- Turns a tool magazine's disc by 15° for each half turn of its driver, and locks it between moves.
- Datum: the disc's axis, and its aluminium back face at y = 111 mm, y running rearward. That face has eight M6 threads every 45° and two Ø6 pin holes opposite each other, all at radius 175. Seen from the rear, each pin hole is 15° anticlockwise from a thread.
- The driver's axis is 191.53 mm from the disc's. It has two rollers, Ø16 × 11, opposite each other at 25 mm radius, between y = 112.9 and 123.9. Its flange turns at y = 124.5.
- At rest, the driver may stop up to 7.5° off its mark without moving the disc.
- A fixed ring inside reaches radius 138.
- Peak torque at the driver is an estimated 36 N m, so 36 / 0.025 = 1,440 N on one roller.
- Greased, some coolant mist. 400 a year.

A roller pressing with 1,440 N on a flat flank 11 mm long makes about 560 MPa on aluminium, which can't take that, and 775 MPa on hard steel, which can. So the slots are in a separate steel ring. It is turned and milled from 31CrMoV9 and nitrided to 60 HRC, which warps a thin ring less than a quench. The face on the disc is then ground.

The 24 slots are 16.1 mm wide, 0.05 mm a side over the roller. Their floors lie 1 mm beyond its deepest point and leave 10.5 mm of ring inside.

At rest the rollers stand in neighbouring slots, 34 mm apart, with one tooth between them. Near its tip the tooth's flanks are arcs about the driver's axis, 33.9 mm across. So the driver can turn 7.5° either way while the tooth stands still. Further out the mouths flare, to let the leaving roller go.

The ring is 13 mm thick and ends 0.5 mm before the driver's flange. Its screw heads are therefore sunk 6.5 mm, in the teeth.

CAD program (build123d, mm):

```python
"""Geneva wheel."""

import math
from build123d import *

def sin(angle):
    return math.sin(math.radians(angle))


def cos(angle):
    return math.cos(math.radians(angle))


POT_COUNT = 24
POT_STEP = 360 / POT_COUNT
DISC_BACK = 111
CRANK_R, GENEVA_ROLLER_D, GENEVA_T, GENEVA_INSIDE_R, GENEVA_R = 25, 16, 13, 147, 199
GENEVA_BACK = DISC_BACK + GENEVA_T
GENEVA_SCREW_R = 175
GENEVA_SINK = (12, 6.5)
GENEVA_PIN_D = 6
GENEVA_DWELL = POT_STEP / 2  # within this angle of the driver's rest, its two rollers lock one tooth between them
DRIVER_R = CRANK_R / sin(GENEVA_DWELL)
ROOT_R = 0.5  # inside corners of the screw heads' seats
TRACK_PLAY = 0.05  # a side, of a roller in its groove
RIGHT = (1, 0, 0)
BACK = (0, 1, 0)
FRONT = (0, -1, 0)
UP = (0, 0, 1)
HIGH = (Align.CENTER, Align.CENTER, Align.MAX)
CUT = Mode.SUBTRACT


def at(x, y, z, way=UP):
    """A place whose z axis points along way."""
    return Location(Plane((x, y, z), x_dir=UP if abs(way[0]) == 1 else RIGHT, z_dir=way))


def circle_of(radius, count, start=0, z=0):
    return [Rot(0, 0, start + 360 * k / count) * Pos(radius, 0, z) for k in range(count)]


def within(frames, places):
    frames, places = [p if isinstance(p, list) else [p] for p in (frames, places)]
    return [frame * place for frame in frames for place in places]


def geneva_angle(crank):
    """The disc's turn while the driver makes its first half turn from rest."""
    crank = min(max(crank, GENEVA_DWELL), 180 - GENEVA_DWELL)
    return POT_STEP / 2 - math.degrees(math.atan2(CRANK_R * cos(crank), DRIVER_R - CRANK_R * sin(crank)))


HERE = Pos(0, 0, 0)
GENEVA_SCREWS = within(at(0, GENEVA_BACK, 0, BACK), circle_of(GENEVA_SCREW_R, 8))
GENEVA_PINS = within(at(0, GENEVA_BACK, 0, BACK), circle_of(GENEVA_SCREW_R, 2, POT_STEP))


def rounded(outline):
    """A polygon; a corner with a third number is rounded to that radius."""
    with BuildSketch(mode=Mode.PRIVATE) as section:
        Polygon(*[corner[:2] for corner in outline], align=None)
        for u, v, radius in (corner for corner in outline if len(corner) == 3):
            fillet(section.vertices().sort_by_distance((u, v, 0))[0], radius)
    return section.sketch


def turned(outline, axis=Axis.Z, mode=Mode.ADD):
    """Revolves an outline of (radius, height)."""
    revolve((Plane.XZ if axis == Axis.Z else Plane.XY) * rounded(outline), axis, mode=mode)


def roots(part, axis, height):
    """The hollow edges that lie at a height along an axis."""
    level = part.edges().filter_by(lambda edge: all(abs((edge @ share).dot(axis.direction) - height) < 0.001 for share in (0, 0.3, 1)))
    return [edge for edge in inside_corners(part) if edge in level]


def facing(y):
    """A sketch plane seen from the front, with coordinates x and z."""
    return Plane.XZ.offset(-y)


def bore(places, d, depth):
    with Locations(*within(HERE, places)):
        Cylinder(d / 2, depth, align=HIGH, mode=CUT)


def sharp_edges(part, angle, hollow, among=None):
    """The hollow or the proud edges of a piece, at which its surface turns by more than an angle."""
    normals, chosen = {}, set(among or part.edges())
    for face in part.faces():
        for edge in (edge for edge in face.edges() if edge in chosen):
            normals.setdefault(edge, []).append(face.normal_at(edge @ 0.5))
    return ShapeList(edge for edge, (first, *second) in normals.items() if second and first.dot(second[0]) < cos(angle) and part.is_inside(edge @ 0.5 + (first - second[0]) * 0.1) == hollow)


def inside_corners(part):
    return sharp_edges(part, 20, hollow=True)


def geneva_flank():
    """Points (radial, across) of a slot's flared mouth: the room that the leaving roller needs."""
    def centre(crank):
        x, y = DRIVER_R + CRANK_R * sin(crank), CRANK_R * cos(crank)
        return Vector(x, y).rotate(Axis.Z, -POT_STEP / 2 - geneva_angle(crank))
    points = []
    for crank in (-GENEVA_DWELL, 0, GENEVA_DWELL, 15, 22, 29, 36):
        way = (centre(crank + 0.1) - centre(crank - 0.1)).normalized()
        point = centre(crank) + Vector(way.Y, -way.X) * (GENEVA_ROLLER_D / 2 + TRACK_PLAY)
        points.append((point.X, -point.Y))
    return points


def geneva_blank():
    with BuildPart() as blank:
        turned([(GENEVA_INSIDE_R, DISC_BACK), (GENEVA_R, DISC_BACK), (GENEVA_R, GENEVA_BACK), (GENEVA_INSIDE_R, GENEVA_BACK)], Axis.Y)
        chamfer(blank.edges().filter_by(GeomType.CIRCLE), 0.5)
    return blank.part


mouth = geneva_flank()
half, floor = mouth[0][1], DRIVER_R - CRANK_R - 1
with BuildPart() as wheel:
    add(geneva_blank())
    with BuildSketch(mode=Mode.PRIVATE) as geneva_slot:
        with BuildLine():
            for hand in (1, -1):
                Line((floor, hand * half), (mouth[0][0], hand * half))
                for arc in (mouth[:3], mouth[2:5], mouth[4:]):
                    ThreePointArc(*[(x, hand * y) for x, y in arc])
            ThreePointArc((floor, half), (floor - half, 0), (floor, -half))
            Line(mouth[-1], (mouth[-1][0], -mouth[-1][1]))
        make_face()
    with BuildSketch(facing(GENEVA_BACK)):
        with PolarLocations(0, POT_COUNT, POT_STEP / 2):
            add(geneva_slot.sketch)
    extrude(amount=GENEVA_T, dir=FRONT, mode=CUT)
    bore(GENEVA_SCREWS, *GENEVA_SINK)
    fillet(roots(wheel.part, Axis.Y, GENEVA_BACK - GENEVA_SINK[1]), ROOT_R)
    bore(GENEVA_SCREWS, 6.6, GENEVA_T)
    bore(GENEVA_PINS, GENEVA_PIN_D, GENEVA_T)

result = wheel.part
```
